Needed: a fixed post that anchors the tension spring of a swinging arm, and on which a flat stay turns that holds the arm open. Heights are from the front of the plate on which it stands.
- The stay is 2 mm thick with a 4.3 mm hole. Its rear face lies at 35 mm; it must turn freely and not come off.
- The spring's loop, of 1.2 mm wire, pulls at 42 mm with 24 N, and with 40 N when the arm is held open. It must not slip along the post.
- A moving pulley passes 11 mm from the axis.
- A cover closes the space at 59 mm.
- A head has two such posts, so 200 a year are needed.

One turned piece does both jobs. It is 303 stainless: an 8 mm body up to 35 mm, where its shoulder carries the stay, and then a 4 mm tip to 45 mm. The tip gives the stay's 4.3 mm hole enough play to drop by its own weight.

A groove at 37.15 mm takes a retaining clip, 0.15 mm above the stay. A second groove, centred at 42 mm, is 1.5 mm wide and 0.7 mm deep, so the 1.2 mm wire stays in its plane.

The clip's groove, 3.2 mm across, is the most stressed section: 40 N × 4.9 mm / 3.2 mm³ = 61 MPa, which 303 bears easily. An M4 thread in the foot takes a screw from behind the plate, so nothing of the fastening stands in the pulley's way.

The model, in CadQuery:

```python
"""Spring post. The stay swings on its shoulder, under a clip.

Z = 0 is the plate's front, and Z points to the cover. Sizes named Y count the other way, from the cover's outer face, 61 mm in front of the plate.
"""

import cadquery as cq

PITCH = {2.5: 0.45, 3: 0.5, 4: 0.7, 5: 0.8, 6: 1.0, 8: 1.25}
PLATE_Y = 61
POST_D = 8
HOOK_Y, HOOK_GROOVE = 19, (0.7, 1.5)  # the springs' plane; depth and width of a hook's groove
SPRING_POST_TIP = 4
STAY_Y = 26
STAY_T = 2


def turned(*profile):
    """Revolves a half section (diameter, z) about Z."""
    points = [(d / 2, z) for d, z in profile]
    return cq.Workplane("XZ").polyline(points).close().revolve(360, (0, 0, 0), (0, 1, 0))


def tapped(size, depth):
    """Blind thread that goes up from Z = 0, drilled three pitches deeper."""
    thread = cq.Workplane("XY").circle(size / 2).extrude(depth)
    drill = cq.Workplane("XY").circle((size - PITCH[size]) / 2).extrude(depth + 3 * PITCH[size])
    return thread.union(drill)


def hook_groove(d, z):
    """The groove for a spring's hook, in a pin's half section."""
    depth, width = HOOK_GROOVE
    return [(d, z - width / 2), (d - 2 * depth, z - width / 2), (d - 2 * depth, z + width / 2), (d, z + width / 2)]


def clip_groove(d, z, clip):
    """The groove for a DIN 6799 clip that stands on the height z."""
    root, _, thickness = clip
    return [(d, z), (root, z), (root, z + thickness + 0.05), (d, z + thickness + 0.05)]


STAY_CLIP = (3.2, 7, 0.6)
STAY_CLIP_Y = STAY_Y - STAY_T - 0.15

d, seat, top = SPRING_POST_TIP, PLATE_Y - STAY_Y, PLATE_Y - HOOK_Y + 3
post = turned(
    (0, 0),
    (POST_D - 0.6, 0),
    (POST_D, 0.3),
    (POST_D, seat),
    (d, seat),
    *clip_groove(d, PLATE_Y - STAY_CLIP_Y, STAY_CLIP),
    *hook_groove(d, PLATE_Y - HOOK_Y),
    (d, top - 0.3),
    (d - 0.6, top),
    (0, top),
).cut(tapped(4, 10))

result = post
```
